Each leg of a pipe blaster slides in a sleeve that must swing about a hinge and then stay where it is set. This part joins the sleeve to the hinge. Take the hinge axis and the rear face of the 6.35 mm wheel plate as datums. An M8 bolt comes through the plate on the hinge axis, tightened to 25 Nm. The sleeve, 20 mm outside, is fixed to this part, its axis 29.6 mm from the hinge, square to it and 10 mm ahead of the face; it runs from 16 mm on one side to 20 on the other. An M8 screw, 5 mm toward the longer side, must press through the sleeve onto the leg. A snag twists the part with 76 Nm, and the hinge must hold 7 Nm. The housing lies 11 mm behind the plate, and its boss 20 mm from the hinge. It is a dirty, gritty place. Quantity: 720 a year.

With 11 mm behind the plate, a flat lug fits and a forked one doesn't. I laser-cut it from 9.53 mm S355, which welds well, and the sleeve is welded across its full end.

The snag's 76 Nm is torsion. At the sleeve's inner edge the lug is 28 mm wide, so the shear is 76,000/(0.265 × 28 × 9.53²) = 113 MPa, well under what S355 bears.

The eye has a 15 mm radius, 5 clear of the boss. Its clamp face is relieved 0.4 mm deep over 20 mm, so the lug grips on the ring outside. At 12.5 kN from the bolt and friction of 0.15 that holds at least 19 Nm, against 7 asked. The face is masked from paint.

Both M8 threads are tapped in the lug itself, so there is no nut behind the hinge. They are drilled after welding, in a jig, because the weld pulls the parts about.

The model, in build123d:

```python
"""Lug. The sleeve is welded across its whole end; the hinge bolt and the leg's set screw are tapped into it.

The hinge axis is z, and the plate's rear face lies at z = LUG_T, with ahead as +z. The sleeve runs along y, its longer side toward +y.
"""

from math import acos, atan2, degrees, hypot
from build123d import *

PIN_D = 8
SLEEVE_OFFSET = 29.6  # hinge to the leg's axis
LUG_R, LUG_T, LUG_CORNER_R = 15, 9.53, 8  # behind the plate; it bears 76 Nm when the longest leg snags with 200 N
LUG_OVERHANG, LUG_TAIL, LUG_MOUTH = 8, 10, 16  # its end, round the sleeve's line of contact
LUG_RELIEF_D, LUG_RELIEF = 20, 0.4  # round the hinge bolt: lug and plate grip on the ring outside it, both bare of paint and dry
LEG_SCREW_D = 8
LEG_SCREW_AT = 5
LUG_END = SLEEVE_OFFSET + LUG_OVERHANG


def lug_outline():
    def tangent(y):
        return degrees(atan2(abs(y), LUG_END) + acos(LUG_R / hypot(LUG_END, y)))

    with BuildSketch() as outline:
        with BuildLine():
            eye = CenterArc((0, 0), LUG_R, tangent(LUG_MOUTH), 360 - tangent(LUG_MOUTH) - tangent(LUG_TAIL))
            Polyline(eye @ 1, (LUG_END, -LUG_TAIL), (LUG_END, LUG_MOUTH), eye @ 0)
        make_face()
        fillet(outline.vertices().group_by(Axis.X)[-1], LUG_CORNER_R)
    return outline.sketch


with BuildPart() as part:
    extrude(lug_outline(), LUG_T)
    with Locations((0, 0, LUG_T)):
        CounterBoreHole(PIN_D / 2, LUG_RELIEF_D / 2, LUG_RELIEF)
    with Locations((SLEEVE_OFFSET, LEG_SCREW_AT)):
        Hole(LEG_SCREW_D / 2)

result = part.part
```
